In a spring-applied motor brake, this is the plate that springs press on a friction disc and a magnet pulls back by 0.12 mm. All positions are from the shaft axis.
- Magnet: 64.8 mm round with a 19 mm bore. Its coil groove runs from 35 to 51 mm diameter. Six spring pockets of 5.5 mm stand on a 27 mm circle; each spring pushes with 40 N.
- Friction disc on the other side: lining from 41 to 51 mm diameter. The plate takes 1.9 N m from it.
- Three fixed posts, 6.2 mm, on a 58 mm circle at 30°, 150° and 270°, keep it from turning.
- A fixed terminal block, 7 mm wide, centred at x=5, reaches over it from y=26.3 outward.
- The shaft, 17.8 mm, turns inside.
- 20,000 a year.

The plate is a flux path and a brake face at once, so it is soft steel, S235, blanked in a progressive die. Both faces are then ground flat, because 0.12 mm of travel leaves no room for a bowed plate. They stay bare; the rest is zinc plated.

The thickness is 4.8 mm. All flux of the inner pole must cross the plate at the groove's 35 mm edge, where the section is π x 35 x 4.8 = 528 mm². The inner pole, less its spring pockets, has 536 mm², so the plate hardly narrows the path.

Three round-ended slots, 6.3 mm wide and open at the rim, slide on the posts with 0.1 mm of play. At 29 mm radius, 1.9 N m makes 22 N on each post. An 8 mm notch clears the terminal block by 0.5 mm at its sides and below it.

The model, in build123d:

```python
"""Armature."""

from build123d import *

BRAKE_D = 65
BRAKE_BORE = 19
BRAKE_PLAY = 0.2
ARMATURE_T = 4.8
BRAKE_PCD = 58
SPACER_ANGLE = 30
SPACER_D = 6.2
SPACER_PLAY = 0.1
BLOCK_Y = 25.4
BLOCK_W = 7
BLOCK_H = 6.2
BLOCK_STEP = 0.9
BLOCK_ROOM = 0.5
BRAKE_AT = (5, 96.4)


def level(z):
    return Plane.XY.offset(z)


def annulus(outer, inner, z=0):
    with BuildSketch(level(z)) as sketch:
        Circle(outer / 2)
        Circle(inner / 2, mode=Mode.SUBTRACT)
    return sketch.sketch


def pad(size, radius, plane=Plane.XY, spots=((0, 0),)):
    with BuildSketch(plane) as sketch:
        with Locations(*spots):
            RectangleRounded(size[0], size[1], radius)
    return sketch.sketch


def notches(width, count, first, reach=BRAKE_PCD / 2):
    """Round-ended slots from that radius out through the brake's rim."""
    with BuildSketch() as sketch:
        with PolarLocations(reach + width, count, first):
            SlotCenterToCenter(2 * width, width)
    return sketch.sketch


BLOCK_NOTCH_W, BLOCK_NOTCH_Y = BLOCK_W + 2 * BLOCK_ROOM, BLOCK_Y + BLOCK_STEP - BLOCK_ROOM

with BuildPart() as armature:
    with BuildSketch():
        add(annulus(BRAKE_D - BRAKE_PLAY, BRAKE_BORE))
        add(notches(SPACER_D + SPACER_PLAY, 3, SPACER_ANGLE), mode=Mode.SUBTRACT)
        add(pad((BLOCK_NOTCH_W, 2 * BLOCK_H), 1, spots=[(BRAKE_AT[0], BLOCK_NOTCH_Y + BLOCK_H)]), mode=Mode.SUBTRACT)
    extrude(amount=ARMATURE_T)

result = armature.part
```
